The underbody of a pool cleaner closes the machine from below, carries the filter and anchors the hood's latches; 2,000 a year, for chlorinated water and sun. Take the machine's centre, at the height of the hull's underside, as datum, x across and y along: the hull takes 4.2 mm screws at x ±33, y −86 and 87; a sole is held on from below by these and by four more 4.2 mm screws at x ±110, y −160 and 188, which bite in the part itself; the hood's rim, 250 × 420 mm, meets the part at 40 mm height, and has a gap 43 mm wide and 25 mm high at each latch and a round-topped notch 25.7 mm wide and 11 mm high in the middle of its +y end; four latch levers, 32.5 mm wide, swing by 78 degrees on 3 mm pins at x ±84, y ±206.5, height 61. A filter of 202 × 68.5 mm, centred at y −159 and holding up to 2 kg of wet dirt, stands 2 mm up on gaskets over two intakes of 84 × 26 mm at x ±48, y −154, with a tab on each side of its foot out to x ±105.6, between y −178 and −158, while the pods inside the track loops, whose open undersides lie 5.6 mm up at x ±180 and fall inward by 3 degrees, need a floor out to x ±180, above track cogs that pass 21 mm below the datum.

One moulding does all of this: a pan with 3 mm walls, and a hollow wing on each side as the pods' floor. ASA suits the sun. The wings' undersides lie 20 mm below the datum, which leaves the cogs 1 mm. A 4 mm hole drains each wing.

Each latch sits between two cheeks 33.5 mm apart, with a stop for the open lever. The pins' holes are drilled in line afterwards, so the mould needs no slides there. The cheeks' fronts lean by 3 degrees, because the mould's halves shut on each other along them.

Ribs 13 mm high, with sloped tops, steer the filter on to its intakes with 0.3 mm of play. Left round, the sole's screw bosses at y −160, 9 mm across, would reach in to x ±105.5, and the filter's tabs would jam on them by 0.1 mm a side. So these two bosses have a flat toward the filter at x ±106.2, which gives the tabs 0.6 mm and leaves 2.1 mm of wall beside the screw's hole. Above the hole the flat slopes back by 2 mm, because the filter can still stand 2 mm off centre between the ribs' sloped tops when its tabs come down to the bosses. A half-round tongue on one end enters a notch in the hood, which then fits only one way round.

The model, in CadQuery:

```python
"""Base. The brief's datum lies at z = 43 here; x and y are the same."""

import math
import cadquery as cq

DRAFT, FINE_DRAFT, SHUT_DRAFT = 1, 0.6, 3  # the last for edges along which a mould's halves shut on each other
WALL = 3
CORNER_R = 1.5
ROOT_R = 1
TIGHT_R = 0.7
AXLE_Z = 91
BELT_IN = 127
BELT_OUT = 179
FRAME_IN = 117
FRAME_OUT = FRAME_IN + WALL
POD_OUT = 180
POD_SEAM = 48.6
POD_EDGE = 4
SEAM_Z, END_Y, SIDE_X = 83, 210, 125
SKIRT_EDGE = 7
OPENING_END = 197
NOTCH_R = 13
LATCH_X = 84
CHANNEL_W = 42
CHANNEL_Y = 198
PIVOT_Y = 206.5
PIVOT_Z = 104
PIN_D = 3
LEVER_L = 29
CHEEK_Y = PIVOT_Y + 3.1
CHEEK_TOP = 108
CHEEK_GAP = 33.5
CHEEK_W = 39.9
STOP_Y = 201.6
STOP_Z = 105
BASE_Z, BASE_TUCK, WING_Z, WING_Y, WING_KNEE, WING_FLAT = 40, 8, 23, 71.5, 37, 52
FLOOR_Z = BASE_Z + WALL
POCKET_TOP, DRAIN_D = 66, 4
SPRUE_POCKET_D, SPRUE_POCKET_H = 12, 1  # in the floor, for the scar of the hull's sprue
INTAKE_X = 48
INTAKE_Y = -154
INTAKE_L = 84
INTAKE_W = 26
INTAKE_R = 4
MOUTHS = [(x, INTAKE_Y) for x in (INTAKE_X, -INTAKE_X)]
GUIDE_H = 13
GUIDE_LEAD = 3
GUIDE_PLAY = 0.3
SOLE_SCREWS = [(x, y) for x in (-110, 110) for y in (-160, 188)]
TAB_FLAT_X, TAB_LEAD = 106.2, 2  # the flats on two of the sole's screw bosses, 0.6 clear of the filter's tabs
KEEL_SCREWS = [(x, y) for x in (-33, 33) for y in (-86, 87)]
HULL_FRONT = -119
HULL_REAR = 187
HULL_Y = (HULL_REAR + HULL_FRONT) / 2
FILTER_X = 101
FILTER_FRONT = -193
FILTER_REAR = -124.5
REAR_WINDOW_X = 56
SIDES = (1, -1)


def lean(height, angle):
    return height * math.tan(math.radians(angle))


def at_latches(y):
    return [(s * LATCH_X, e * y) for s in SIDES for e in SIDES]


def pins(places, d, z0, z1, draft=FINE_DRAFT):
    """Bosses or core pins that are d across at z0 and narrow toward z1."""
    height = abs(z1 - z0)
    pin = cq.Solid.makeCone(
        d / 2,
        d / 2 - lean(height, draft),
        height,
        cq.Vector(0, 0, 0),
        cq.Vector(0, 0, 1 if z1 > z0 else -1),
    )
    return (
        cq.Workplane(origin=(0, 0, z0))
        .pushPoints(places)
        .eachpoint(lambda loc: pin.moved(loc), True)
        .combine()
    )


def slab(places, length, width, radius, z0, z1, draft=FINE_DRAFT):
    """Rounded blocks or pockets of that size at z0, which narrow toward z1."""
    outline = cq.Sketch().rect(length, width)
    if radius:
        outline = outline.vertices().fillet(radius).reset()
    block = cq.Workplane().placeSketch(outline).extrude(abs(z1 - z0), taper=draft)
    if z1 < z0:
        block = block.rotate((0, 0, 0), (1, 0, 0), 180)
    return (
        cq.Workplane(origin=(0, 0, z0))
        .pushPoints(places)
        .eachpoint(lambda loc: block.val().moved(loc), True)
        .combine()
    )


def inside_corners(edges):
    """Those of the edges in which two faces meet in a sharp inside corner."""
    part = edges.findSolid()

    def is_inside_corner(edge):
        faces = edge.ancestors(part, "Face").Faces()
        if len(faces) != 2:
            return False
        middle = edge.positionAt(0.5)
        a, b = [face.normalAt(middle) for face in faces]
        # Only at an inside corner does this step lead into the material
        return math.degrees(a.getAngle(b)) > 50 and part.isInside(middle + (a - b) * 0.01)

    return edges.filter(is_inside_corner)


def between_slopes(y, z):
    """All that lies between two slopes, one at each end, on which a mould's halves shut; they pass through y at that height."""
    low = y + lean(z - BASE_Z, SHUT_DRAFT)
    high = low - lean(AXLE_Z, SHUT_DRAFT)
    return (
        cq.Workplane("YZ")
        .polyline([(-low, BASE_Z), (low, BASE_Z), (high, BASE_Z + AXLE_Z), (-high, BASE_Z + AXLE_Z)])
        .close()
        .extrude(SIDE_X, both=True)
    )


def base_pockets(inset=0.0):
    """Finger room under each latch, and the recesses and slots of both ends; all run out downward."""
    depth, y = 20, CHANNEL_Y - 0.6 + 10
    ends = [(x, -y, 42) for x in (-27, 27)] + [(x, y, 3) for x in (-43, 43)]
    ends += [(s * 113, e * y, 9 - inset / 2) for s in SIDES for e in SIDES]  # thinner walls in the corners, where they meet the sides
    part = slab(at_latches(y), CHANNEL_W - 2 + 2 * inset, depth + 2 * inset, 0, BASE_Z - 1, PIVOT_Z - LEVER_L - 2 + inset)
    for x, end, width in ends:
        part = part.union(slab([(x, end)], width + 2 * inset, depth + 2 * inset, 0, BASE_Z - 1, POCKET_TOP + inset))
    if not inset:
        part = part.edges().filter(lambda e: BASE_Z < e.Center().z < SEAM_Z).fillet(ROOT_R)
    return part


def latch_slots(inset=0.0, depth=20):
    rise = CHEEK_TOP + 1 - BASE_Z + 1
    return slab(
        at_latches(CHANNEL_Y - 0.6 + depth / 2),
        CHEEK_GAP + 2 * lean(rise, FINE_DRAFT) + 2 * inset,
        depth + 2 * inset,
        0 if inset else CORNER_R,
        BASE_Z - 1,
        CHEEK_TOP + 1,
    )


def base_body(inset):
    """The pan as a solid; with an inset, the room in it."""
    floor, top, end = BASE_Z + inset, SEAM_Z + inset, END_Y - inset
    profile = (
        cq.Sketch()
        .segment((-end, top), (end, top))
        .segment((BASE_TUCK - end, floor), (end - BASE_TUCK, floor))
    )
    for s in SIDES:
        profile = profile.edge(
            cq.Edge.makeTangentArc(
                cq.Vector(s * end, top, 0),
                cq.Vector(-s * lean(1, 2), -1, 0),
                cq.Vector(s * (end - BASE_TUCK), floor, 0),
            )
        )
    sides = (
        cq.Workplane("XZ")
        .polyline([(s * (SIDE_X - inset + lean(z - SEAM_Z, FINE_DRAFT)), z) for s, z in ((-1, 0), (1, 0), (1, AXLE_Z), (-1, AXLE_Z))])
        .close()
        .extrude(END_Y + 10, both=True)
    )
    pan = (
        cq.Workplane("YZ")
        .placeSketch(profile.assemble())
        .extrude(SIDE_X + 5, both=True)
        .intersect(sides)
    )
    pan = pan.edges().filter(lambda e: floor + 1 < e.Center().z < top - 1).fillet(SKIRT_EDGE - inset)
    pan = pan.cut(base_pockets(inset))
    if inset:
        pan = pan.cut(latch_slots(inset))
    return pan


def pod_seam_z(x):
    """From the pod's face the seam falls inward, behind the wheels."""
    return POD_SEAM - lean(POD_OUT - x, SHUT_DRAFT)


def under_seam():
    """All that lies under the pods: the wings follow them, so that the seams are shut."""
    half = [(FRAME_OUT, pod_seam_z(FRAME_OUT)), (2 * SIDE_X, pod_seam_z(2 * SIDE_X)), (2 * SIDE_X, 0)]
    return (
        cq.Workplane("XZ")
        .polyline(half + [(-x, z) for x, z in half[::-1]])
        .close()
        .extrude(END_Y, both=True)
    )


def wing_body(inset):
    """The floor of a pod, inside the track's loop."""
    top, root = POD_SEAM + inset + 1, SIDE_X - WALL - 0.5 + inset
    half = [(WING_FLAT - inset / 3, WING_Z + inset), (WING_Y - 0.5 - inset, WING_KNEE + inset / 2), (WING_Y - inset, top)]
    side = (
        cq.Sketch()
        .polygon(half + [(-y, z) for y, z in half[::-1]] + half[:1])
        .vertices("not >Y")
        .fillet(9 - inset)
        .reset()
    )
    front = (
        cq.Workplane("XZ")
        .polyline([
            (root + lean(POD_SEAM, DRAFT), 0),
            (POD_OUT - inset - lean(POD_SEAM, DRAFT), 0),
            (POD_OUT - inset + lean(10, DRAFT), POD_SEAM + 10),
            (root - lean(10, DRAFT), POD_SEAM + 10),
        ])
        .close()
        .extrude(END_Y, both=True)
    )
    wing = (
        cq.Workplane("YZ", origin=(root - 5, 0, 0))
        .placeSketch(side)
        .extrude(POD_OUT)
        .intersect(front)
    )
    wing = (
        wing.faces(">X")
        .edges()
        .filter(lambda e: e.Center().z < top - 1)
        .fillet(POD_EDGE - inset)
        .mirror("YZ", union=True)
    )
    if not inset:
        wing = wing.intersect(under_seam())
    return wing


def base_side_gaps(reach=10):
    """The pan's sides are low behind the wheels."""
    return (
        cq.Workplane("YZ", origin=(FRAME_OUT, 0, 0))
        .polyline([(s * (OPENING_END - lean(SEAM_Z - z, 22)), z) for s, z in ((-1, FLOOR_Z), (1, FLOOR_Z), (1, SEAM_Z + 1), (-1, SEAM_Z + 1))])
        .close()
        .extrude(reach)
        .mirror("YZ", union=True)
        .cut(under_seam())
    )


def filter_guides():
    """Ribs with a lead-in, which steer the filter on to its gaskets."""
    top, drop = FLOOR_Z + GUIDE_H, 2.5 * GUIDE_LEAD
    foot_x = GUIDE_PLAY + lean(GUIDE_H - drop, FINE_DRAFT)
    top_x = GUIDE_PLAY + lean(GUIDE_H, FINE_DRAFT)
    lead = (
        cq.Workplane("XZ")
        .polyline([(foot_x, top - drop), (top_x + GUIDE_LEAD, top), (foot_x, top)])
        .close()
        .extrude(2, both=True)
    )
    rib = slab([(GUIDE_PLAY + 2, 0)], 4, 2.2, 0, FLOOR_Z, top).cut(lead)
    places = [
        cq.Location((x, y, 0), (0, 0, 1), angle)
        for x, y, angle in (
            (FILTER_X, FILTER_REAR - 12, 0),
            (FILTER_X, FILTER_FRONT + 10, 0),
            (REAR_WINDOW_X, FILTER_REAR, 90),
            (LATCH_X, FILTER_FRONT, -90),
        )
    ]
    return (
        cq.Workplane()
        .pushPoints(places)
        .eachpoint(lambda loc: rib.val().moved(loc), True)
        .combine()
        .mirror("YZ", union=True)
    )


def tab_flats():
    """What two of the sole's screw bosses lose, so that the filter's tabs pass them: a flat with a lead-in, above the boss's rounded foot."""
    foot, top = FLOOR_Z + ROOT_R, FLOOR_Z + 10
    knee = TAB_FLAT_X + lean(top - TAB_LEAD - foot, FINE_DRAFT)
    return (
        cq.Workplane("XZ", origin=(0, SOLE_SCREWS[0][1], 0))
        .polyline([(FILTER_X, foot), (TAB_FLAT_X, foot), (knee, top - TAB_LEAD), (knee + TAB_LEAD + 1, top + 1), (FILTER_X, top + 1)])
        .close()
        .extrude(5, both=True)
        .mirror("YZ", union=True)
    )


def make_base():
    # in the hood's notch
    tongue = slab([(0, END_Y - WALL / 2)], 3 * NOTCH_R, WALL - 0.1, 0, SEAM_Z, SEAM_Z + NOTCH_R, DRAFT).intersect(
        cq.Workplane("XZ", origin=(0, END_Y, SEAM_Z - 2)).circle(NOTCH_R - 0.4).extrude(2 * WALL, both=True)
    )

    base = base_body(0).cut(base_body(WALL))
    # The recesses' walls are rounded into the ends, then all into the floor
    base = inside_corners(
        base.edges().filter(lambda e: e.Center().z > FLOOR_Z + 0.1 and abs(e.Center().x) < LATCH_X + CHANNEL_W / 2 + 1)
    ).fillet(ROOT_R + 0.2)
    base = inside_corners(
        base.edges().filter(lambda e: e.Center().z < FLOOR_Z + 0.1 and (abs(e.Center().x) < FRAME_IN or e.Length() > END_Y))
    ).fillet(ROOT_R)

    base = base.cut(base_side_gaps()).union(wing_body(0)).cut(wing_body(WALL))
    base = inside_corners(base.edges().filter(lambda e: e.Length() > WING_Y)).fillet(ROOT_R)

    base = base.union(pins(SOLE_SCREWS, 9, FLOOR_Z, FLOOR_Z + 10))
    base = inside_corners(
        base.edges("%CIRCLE").filter(lambda e: e.Length() > 20)
    ).fillet(TIGHT_R)

    base = (
        base.union(between_slopes(CHEEK_Y, PIVOT_Z).intersect(slab(at_latches(CHANNEL_Y + 7.2), CHEEK_W, 20, 0, SEAM_Z, CHEEK_TOP)))
        # the brackets' backs fill the gaps in the hood
        .union(slab(at_latches(CHANNEL_Y - WALL / 2), CHANNEL_W + 0.4, WALL, 0, PIVOT_Z - LEVER_L - 2 + WALL, CHEEK_TOP))
        .cut(latch_slots())
        # stops for the open levers
        .union(slab(at_latches(STOP_Y - 2.8), CHEEK_GAP + 2, 5.6, 0, STOP_Z, CHEEK_TOP))
    )
    base = inside_corners(
        base.edges().filter(lambda e: abs(e.Center().z - STOP_Z) < 0.1)
    ).fillet(TIGHT_R)

    base = (
        base.union(tongue)
        .union(filter_guides())
        .cut(tab_flats())
        .cut(pins(SOLE_SCREWS, 3.4, BASE_Z, FLOOR_Z + 8, 0.3))
        .cut(slab(MOUTHS, INTAKE_L + 0.2, INTAKE_W + 0.2, INTAKE_R, FLOOR_Z, BASE_Z))
        .cut(pins(KEEL_SCREWS, 4.6, FLOOR_Z, BASE_Z))
        .cut(pins([(0, HULL_Y)], SPRUE_POCKET_D, FLOOR_Z, FLOOR_Z - SPRUE_POCKET_H, 45))
        .cut(pins([(s * (BELT_IN + BELT_OUT) / 2, 0) for s in SIDES], DRAIN_D, WING_Z + WALL, WING_Z))  # drains
    )
    for s in SIDES:
        base = base.cut(
            cq.Workplane("YZ", origin=(s * LATCH_X, 0, 0))
            .pushPoints([(e * PIVOT_Y, PIVOT_Z) for e in SIDES])
            .circle(PIN_D / 2)
            .extrude(CHANNEL_W / 2 + 1, both=True)
        )
    return base


result = make_base()
```
